- Job: carry two small gear motors, standing head down side by side, above the floor plate of a walking robot's body.
- Datum: middle of the deck, x across the robot.
- Motor shafts at x = ±38. Each motor face is 28 x 18 mm, reaching 9.5 mm outboard and 18.5 mm inboard of its shaft, with a centring boss of 7.95 mm. Its M2 threads lie 5.5 and 15.5 mm inboard of the shaft, at y = ±6.
- Two posts from below at x = ±15.5, with 4.56 mm spigots 1.8 mm long and M3 threads.
- Each motor shaft drives a pinion below the deck. About 15 N of its tooth load comes back sideways at the motor, with 0.2 N m of reaction.
- Legs swing past both ends, so keep within 51 mm of the centreline.
- Dry lab; four needed a year.

Both motors must stand at the right distance from the gears they drive, so this is a locating plate first. It is 2 mm 6061-T6, laser-cut, with the seats for bosses and posts reamed afterwards. The 8 mm holes centre the motors by their bosses, and the 4.6 mm holes set the deck on its posts. The eight 2.2 mm screw holes only clamp.

The outline is a plain strip of 98 x 20 mm. It supports the full 18 mm width of the motors and ends 1.5 mm beyond their cases, at x = 49, clear of the swinging legs. The boss holes have a 0.3 mm lead-in on top, where the motors come down.

The tooth load acts in the plane of the sheet, where the strip is stiffest, so it needs no ribs or folded edges.

CAD program (CadQuery, mm):

```python
"""Deck."""

import cadquery as cq

SHEET = 2
LEAD_IN = 0.3
CLEAR = {2: 2.2, 2.5: 2.7, 3: 3.4, 4: 4.5}
HIP_X = 72
SPIGOT_HOLE = 4.6
DECK_POST_INSET = 22.5
DECK_W = 20
DECK_RIM = 1.5
SERVO_NOSE = 9.5
SERVO_BOSS_D = 8
SERVO_SCREWS = [(x, y) for x in (-15.5, -5.5) for y in (-6, 6)]
TOOTH_MODULE = 0.5
SWING_TEETH, SECTOR_TEETH = 17, 119
SWING_CENTRES = TOOTH_MODULE * (SWING_TEETH + SECTOR_TEETH) / 2

x = HIP_X - SWING_CENTRES
post_x = x - DECK_POST_INSET
screws = [(side * (x + dx), dy) for dx, dy in SERVO_SCREWS for side in (-1, 1)]

plate = (
    cq.Workplane("XY")
    .box(2 * (x + SERVO_NOSE + DECK_RIM), DECK_W, SHEET, centered=(True, True, False))
    .edges("|Z")
    .fillet(2 * DECK_RIM)
    .faces(">Z")
    .workplane(origin=(0, 0, SHEET))
    .pushPoints(screws)
    .hole(CLEAR[2])
    .pushPoints([(-post_x, 0), (post_x, 0)])
    .hole(SPIGOT_HOLE)
    .pushPoints([(-x, 0), (x, 0)])
    .hole(SERVO_BOSS_D)
)

# The mouths of the servo boss seats take a lead-in.
result = plate.faces(">Z").edges(cq.selectors.RadiusNthSelector(-1)).chamfer(LEAD_IN)
```
